This piece joins a drone's rotor pod to the hinge fitting of its folding arm. We need 200 a year, and one stock item has to serve left and right arms.

Measure from the outer end. The pod's socket, 25.4 mm bore, covers the first 32 mm, and an M3 bolt crosses it upright at 22 mm. The hinge fitting's socket, 25.1 mm bore, covers 187 to 224 mm, where its floor is. The piece is glued into both sockets. A 3 mm pin pressed into the fitting crosses at 214 mm. Seen along the arm, that pin lies 26 degrees off square to the bolt, one way on left arms and the other way on right arms.

The rotor's axis is 20 mm beyond the outer end and lifts with 50 N. Four leads run inside in loose waves and need 20 mm clear. It works outdoors in spray, from -20 to 50 °C. Keep it light.

The two sockets set a 25 mm outside and a length of 224 mm. What remains is the wall and the holes.

I take drawn 7075-T6 tube with a 0.8 mm wall. The worst bending is at the hinge fitting's mouth: 50 N x 207 mm = 10.4 N m, which gives 29 MPa. The tube's own bending lifts the rotor by about 0.5 mm, and its 23.4 mm bore leaves the leads room.

The tube is sawn to length and cross-drilled in one jig, so that the angle between bolt and pin comes from the jig and not from the fitter. The bolt hole is 3.4 mm. Two cross holes at 214 mm, reamed to 3.03 mm, 26 degrees to either side of square, let the same tube go on either arm; the unused one stays covered by the fitting. The holes sit nearer the sides than the top and bottom, where bending is highest. Paint protects the outside between the sockets, from 32 to 187 mm. Both ends are masked and stay bare for the glue: the hinge fitting leaves only 0.05 mm a side, which a coat of paint would fill.

The part in build123d (millimetres):

```python
"""Rear arm tube."""

from math import cos, hypot, radians, sin
from build123d import *

SIDES = (-1, 1)
M3_CLEAR = 3.4
CANT = 5  # each pod leans about its arm, so that its thrust adds to its rotor's torque in yaw
FRONT_REACH = 285
REAR_REACH = 262
REAR_ROLL = 21
ARM_D, ARM_WALL, TUBE_WALL, LEG_WALL = 25, 0.8, 0.6, 0.8
FRONT_SPAR_END, REAR_SPAR_END = 122, 108  # behind the fold: a spar leads each arm's moment to the middle of the body
ROOT_FLANGE = 20
TUBE_SEAT = 18
CLOCK_Z = 28
CLOCK_FREE = 3.03
REAR_CLOCKS = [side * (REAR_ROLL + CANT) for side in SIDES]
TUBE_END = -20
POD_BOLT_X = -42
GUARD_R = 300
GUARD_SPREAD = 56
STRUT_D = 8
ROD_D = 4
ROD_WALL = 0.5
NODE_D = 13
NODE_DEPTH = 20
STRUT_START, MIDDLE_START, STRUT_STOP = (-38, 24), 38, 3
POST_X, POST_Y = GUARD_R * cos(radians(GUARD_SPREAD)), GUARD_R * sin(radians(GUARD_SPREAD))
LEG_D = 22
SKID_D = 18
SKID_L = 310
LEG_START = 11
LEG_END = 270
LANCE_D = 25
LANCE_L = 571
BOW_SPAN = 208
BOW_ROOT = 14
BOW_TIP = 48
PIPE_D = 6
PIPE_WALL = 0.7
WELD_SOCKET = 8
INLET_STEM = 16
HOLDER_Z = LANCE_L + 61
TUBES = {  # diameter, wall, length
    "front arm": (ARM_D, ARM_WALL, FRONT_REACH - TUBE_SEAT + TUBE_END),
    "rear arm": (ARM_D, ARM_WALL, REAR_REACH - TUBE_SEAT + TUBE_END),
    "front spar": (ARM_D, ARM_WALL, FRONT_SPAR_END - ROOT_FLANGE),
    "rear spar": (ARM_D, ARM_WALL, REAR_SPAR_END - ROOT_FLANGE),
    "leg": (LEG_D, LEG_WALL, LEG_END - LEG_START),
    "skid": (SKID_D, TUBE_WALL, SKID_L),
    "lance": (LANCE_D, TUBE_WALL, LANCE_L),
    "pipe": (PIPE_D, PIPE_WALL, HOLDER_Z - INLET_STEM + 2 * WELD_SOCKET),
    "side strut": (STRUT_D, ROD_WALL, int(hypot(POST_X - STRUT_START[0], POST_Y - STRUT_START[1])) - STRUT_STOP),
    "middle strut": (STRUT_D, ROD_WALL, GUARD_R - MIDDLE_START - STRUT_STOP),
    "chord": (ROD_D, ROD_WALL, round(2 * POST_Y) + NODE_D),
    "bow": (ROD_D, ROD_WALL, BOW_SPAN - BOW_TIP + NODE_DEPTH / 2 - BOW_ROOT),
}
UP = (Align.CENTER, Align.CENTER, Align.MIN)
CUT = Mode.SUBTRACT


def post(d, low, high, at=((0, 0),), mode=Mode.ADD):
    """Round bosses along z, or holes if they cut."""
    with Locations(*[(x, y, low) for x, y in at]):
        Cylinder(d / 2, high - low, align=UP, mode=mode)


def tube(d, wall, length):
    with BuildPart() as piece:
        with BuildSketch():
            Circle(d / 2)
            Circle(d / 2 - wall, mode=CUT)
        extrude(amount=length)
    return piece.part


def clock_hole(length):
    return length + TUBE_SEAT - CLOCK_Z


def arm_tube(d, wall, length, clock_angles):
    """z runs inward from the pod, whose bolt lies along x."""
    with BuildPart() as piece:
        add(tube(d, wall, length))
        with Locations(Plane.YZ):
            post(M3_CLEAR, -d, d, [(0, TUBE_END - POD_BOLT_X)], CUT)
        with Locations(*[Rot(0, 0, angle) * Location(Plane.XZ) for angle in clock_angles]):
            post(CLOCK_FREE, -d, d, [(0, clock_hole(length))], CUT)
    return piece.part


result = arm_tube(*TUBES['rear arm'], REAR_CLOCKS)
```
